- Backs the vertical seam where a robot's front and rear base shells meet, one on each flank. Both flanks take the same piece, turned half a turn.
- Datum: on the seam, at the underside of the plate above; x outward from the robot's centre.
- Plate above: M4 threaded holes at x 186, 12 to each side of the seam.
- Shells: 3 thick, inner face at x 207. Front shell: M3 x 8 screws 9 ahead of the seam; rear shell: M4 x 8 screws 15 behind it; both at 57.5 and 207.5 below the datum.
- Drive wheel: turns inside, with its outer face at x 197.5.
- Load: a 50 N knock at the lower screws; the wheel must stay free.
- 4,000 a year; floor-level damp.

Between wheel and shell there are 9.5 mm, so this must be a flat strip that hangs from above. It is an angle of 4 mm S235, 48 mm wide, with a 30 mm foot and a leg of 217.5 mm. Its outer face lies 0.3 mm inside the shells at the seam, and 5.2 mm remain to the tyre.

Stiffness decides more than strength. A 50 N knock at the lower screws moves them by 50 x 205³ / (3 x 210,000 x 256) = 2.7 mm. Bending of the foot adds about 0.8 mm, so 1.7 mm of the gap is left, and 0.8 at the tips of the shell screws, which stand up to 0.9 out of the strap. The stress is highest at the foot's screw holes: 50 x 205 / 104 = 99 MPa.

The 4 mm also gives the shell screws their threads. M3 and M4 holes are tapped on both sides of the middle, eight in all, so one piece serves either flank. It is laser cut, bent once and zinc plated.

CAD program (OpenSCAD, mm):

```openscad
// Seam strap. Hangs from the cabin floor behind the seam of the base shells.
// It is tapped for either side. Here x = 0 is its outer face, 206.7 from the robot's centre.

$fn = 96;
eps = 0.01;

FLANK_SCREW_Z = [61, 211];
FRONT_SCREW_Y = 9;
REAR_SCREW_Y = 15;
PLATE = 4;
FLOOR_Z = 272.5;
STRAP_X = 206.7;
STRAP_W = 48;
STRAP_SCREW_X = 186;
STRAP_L = 30;
CLEAR_4 = 4.5;  // clearance hole for M4
SIDES = [1, -1];

top = FLOOR_Z - PLATE;
bottom = FLANK_SCREW_Z[0] - 10 - top;

function arc(c, r, from, to, n = $fn / 4) =
    [for (i = [0 : n]) let (a = from + (to - from) * i / n) c + r * [cos(a), sin(a)]];

// The section of the bent sheet; the inside radius is one thickness.
module strip(length, end, t) {
    c = [-2 * t, -2 * t];
    polygon(concat(
        [[-length, 0]],
        arc(c, 2 * t, 90, 0),
        [[0, end], [-t, end]],
        arc(c, t, 0, 90),
        [[-length, -t]]
    ));
}

difference() {
    rotate([90, 0, 0])
        linear_extrude(STRAP_W, center = true)
            strip(STRAP_L, bottom, PLATE);

    for (s = SIDES)
        translate([STRAP_SCREW_X - STRAP_X, s * STRAP_W / 4, -PLATE - eps])
            cylinder(d = CLEAR_4, h = PLATE + 2 * eps);

    for (hole = [[FRONT_SCREW_Y, 3], [REAR_SCREW_Y, 4]], s = SIDES, z = FLANK_SCREW_Z)
        translate([-PLATE - eps, s * hole[0], z - top])
            rotate([0, 90, 0])
                cylinder(d = hole[1], h = PLATE + 2 * eps);
}
```
